This shell closes a drone's camera pod from behind, carries it on its tilt axis and takes the drive. Datum: the middle of that axis, camera level; x left, y aft, z up, in mm.

- Front half: meets at y 0, an octagon 17.6 × 18.4 with a raised panel on top, 8.6 wide at z 10.2, which runs on over this shell. Two 1.4 × 4 screws, heads 2.7, join them at (±5.8, ±5.2) in x and z, same signs.
- Bearings: seats of radius 1.6 in posts 1.4 thick at x ±10.55; foam washers, 3 × 6, lie inside them.
- Drive: a 26-tooth pinion, module 0.5, x 6 to 8.2, centre 17.5 from the axis, 10° above straight aft.
- Servo body: its face is at y 13.1. Its front ear, x −0.6 to 0.4, z 0 to 6, reaches forward to y 9.7, and the post that the ear is screwed to, x 0.4 to 3.4, top z 4.5, to y 10.0. The ribbon runs over them.
- Motion: 90°, lens level to down. At level a finger, top z −2.7, x −7.6 to −6.6, y 10 to 12.4, must stop it.
- Ribbon: 6 wide, sweeps within z −6.5 to 7 at the rear.
- Loads: 20 N from the front; 14 mN m at stall.
- 200,000 a year.

The pinion's place fixes the wheel at 2 × 17.5/0.5 − 26 = 44 teeth. Ninety degrees of travel needs only part of it, so 13 teeth are moulded on the shell. At stall they carry 14/11 = 1.3 N.

Trunnions of 3 mm run with 0.1 mm a side. Each takes 10 N of the knock, 1.75 mm from the shell: 10 × 1.75 ÷ (π × 3³/32) = 7 MPa. ABS carries that easily and moulds accurately enough for teeth. One slide in the injection mould forms the toothed side.

A square lower corner would swing out to 13.0 mm and strike the servo's ear and post. I round the shell about its axis at 9.15 mm, which clears the ear by 0.6 mm. The ribbon passes a window 6.6 mm wide and 13.5 mm high. A lug comes down on the finger 0.2 mm past level. The screw heads sit in wells.

CAD program (CadQuery, mm):

```python
"""Camera rear."""

import math
import cadquery as cq

WALL = 1.1  # ABS mouldings
CLEAR = 1.6
WELL = 3.0
POD_HALF, POD_FLAT = (8.8, 9.2), (5.4, 5.9)  # an octagon: half its width and height, half its top and half its side
PANEL = 4.4
PANEL_TOP = 10.2
PANEL_REAR = 7.4
TRUNNION, TRUNNION_END = 3, 11.6
LUG_X = (-8, -6.2)
LUG_Y = 11.3
LUG_Z = (-2.5, -0.7)
POD_SCREWS, POD_WELL = [(5.8, 5.2), (-5.8, -5.2)], 1.2  # x and z
RIBBON_WINDOW = (3.3, -6.5, 7)
MODULE = 0.5
SECTOR_TEETH = 44
BACKLASH = 0.12
MESH_ANGLE, SECTOR_COUNT = 10, 13
SECTOR_FIRST = MESH_ANGLE - (SECTOR_COUNT - 1.5) * 360 / SECTOR_TEETH
SECTOR_X = (6.2, 8)


def both_sides(points):
    """An outline from its left half."""
    return [*points, *[(-x, y) for x, y in reversed(points)]]


def slab(x, y, z):
    """A block between two x, two y and two z."""
    return (
        cq.Workplane("XY")
        .box(x[1] - x[0], y[1] - y[0], z[1] - z[0], centered=False)
        .translate((x[0], y[0], z[0]))
    )


def octagon(inset):
    (x, z), (top, side) = POD_HALF, POD_FLAT
    x, z, top, side = x - inset, z - inset, top - 0.42 * inset, side - 0.42 * inset
    return both_sides([(top, -z), (x, -side), (x, side), (top, z)])


def gear_sector(teeth, first, count):
    """Involute teeth on a sector; the first one's middle lies at that angle."""
    pitch = MODULE * teeth / 2
    base, root, tip = pitch * math.cos(math.radians(20)), pitch - 1.25 * MODULE, pitch + MODULE

    def unwound(r):
        return math.sqrt(r * r / base / base - 1) - math.acos(base / r)

    def at(r, k, side, scale=1):
        half = (math.pi * MODULE - BACKLASH) / 4 / pitch + unwound(pitch) - unwound(r)
        angle = math.radians(first + 360 * k / teeth) + side * half
        return (scale * r * math.cos(angle), scale * r * math.sin(angle))

    outline = cq.Workplane("YZ", origin=(SECTOR_X[0], 0, 0)).moveTo(*at(root, 0, -1))
    for k in range(count):
        if k > 0:
            outline = outline.lineTo(*at(root, k, -1))
        outline = (
            outline.threePointArc(at(pitch, k, -1), at(tip, k, -1))
            .lineTo(*at(tip, k, 1))
            .threePointArc(at(pitch, k, 1), at(root, k, 1))
        )
    return (
        outline.lineTo(*at(root, count - 1, 1, 0.5))
        .lineTo(*at(root, 0, -1, 0.5))
        .close()
        .extrude(SECTOR_X[1] - SECTOR_X[0])
    )


def panel_body(end):
    """The raised panel on the pod, from the seam to its rear end."""
    return (
        cq.Workplane("XZ")
        .polyline(both_sides([(PANEL + 0.4, POD_HALF[1] - 0.6), (PANEL - 0.1, PANEL_TOP)]))
        .close()
        .extrude(-end, taper=0.6)
    )


def corner_bosses(d, deep):
    """What fills two corners of the pod round its screws, from the seam."""
    corner = cq.Sketch().rect(10, 10).vertices().fillet(d / 2)
    places = [
        cq.Location(cq.Vector(x + math.copysign(5 - d / 2, x), z + math.copysign(5 - d / 2, z), 0))
        for x, z in POD_SCREWS
    ]
    bosses = cq.Workplane("XZ")
    for place in places:
        bosses = bosses.union(
            cq.Workplane("XZ").placeSketch(corner.moved(place)).extrude(-deep, taper=-0.5)
        )
    return bosses


def rear_body(inset):
    """The pod's rear: square above the axis, round below it."""
    back = POD_HALF[1] - 0.05 - 1.05 * inset
    top = POD_HALF[1] + 1 - inset
    corner = 2.2 - 0.6 * inset
    profile = (
        cq.Workplane("YZ")
        .moveTo(0, -back)
        .threePointArc((back * math.sqrt(0.5), -back * math.sqrt(0.5)), (back, 0))
        .lineTo(back, top - corner)
        .lineTo(back - corner, top)
        .lineTo(0, top)
        .close()
        .extrude(POD_HALF[0] + 1, both=True)
    )
    return (
        cq.Workplane("XZ")
        .polyline(octagon(inset))
        .close()
        .extrude(-(POD_HALF[1] + 1), taper=0.7)
        .intersect(profile)
    )


def make_camera_rear():
    half, sill, top = RIBBON_WINDOW
    shell = (
        rear_body(0)
        .union(panel_body(PANEL_REAR))
        .union(gear_sector(SECTOR_TEETH, SECTOR_FIRST, SECTOR_COUNT))
        .union(slab(LUG_X, (POD_HALF[1] - 1, LUG_Y), LUG_Z))
        .cut(rear_body(WALL).cut(corner_bosses(WELL + 1.8, POD_HALF[1])))
    )

    for s in (1, -1):
        trunnion = (
            cq.Workplane("YZ", origin=(s * (POD_HALF[0] - WALL), 0, 0))
            .circle(TRUNNION / 2)
            .extrude(s * (TRUNNION_END - POD_HALF[0] + WALL))
            .faces(">X" if s > 0 else "<X")
            .edges()
            .chamfer(0.3)
        )
        shell = shell.union(trunnion)

    # screw holes from the seam, with drafted wells for the heads
    well_end = POD_HALF[1] + 0.5
    well_wide = WELL / 2 + (well_end - POD_WELL) * math.tan(math.radians(0.5))
    for x, z in POD_SCREWS:
        screw = (
            cq.Workplane("XY", origin=(x, 0, z))
            .polyline([
                (0, 0),
                (CLEAR / 2, 0),
                (CLEAR / 2, POD_WELL - 0.1),
                (CLEAR / 2 + 0.1, POD_WELL),
                (WELL / 2, POD_WELL),
                (well_wide, well_end),
                (0, well_end),
            ])
            .close()
            .revolve(360, (0, 0, 0), (0, 1, 0))
        )
        shell = shell.cut(screw)

    # the ribbon sweeps this window as the pod tilts
    window = (
        cq.Workplane("XZ")
        .center(0, (sill + top) / 2)
        .rect(2 * half, top - sill)
        .extrude(-POD_HALF[1])
        .edges("|Y")
        .fillet(0.3)
    )
    return shell.cut(window)


result = make_camera_rear()
```
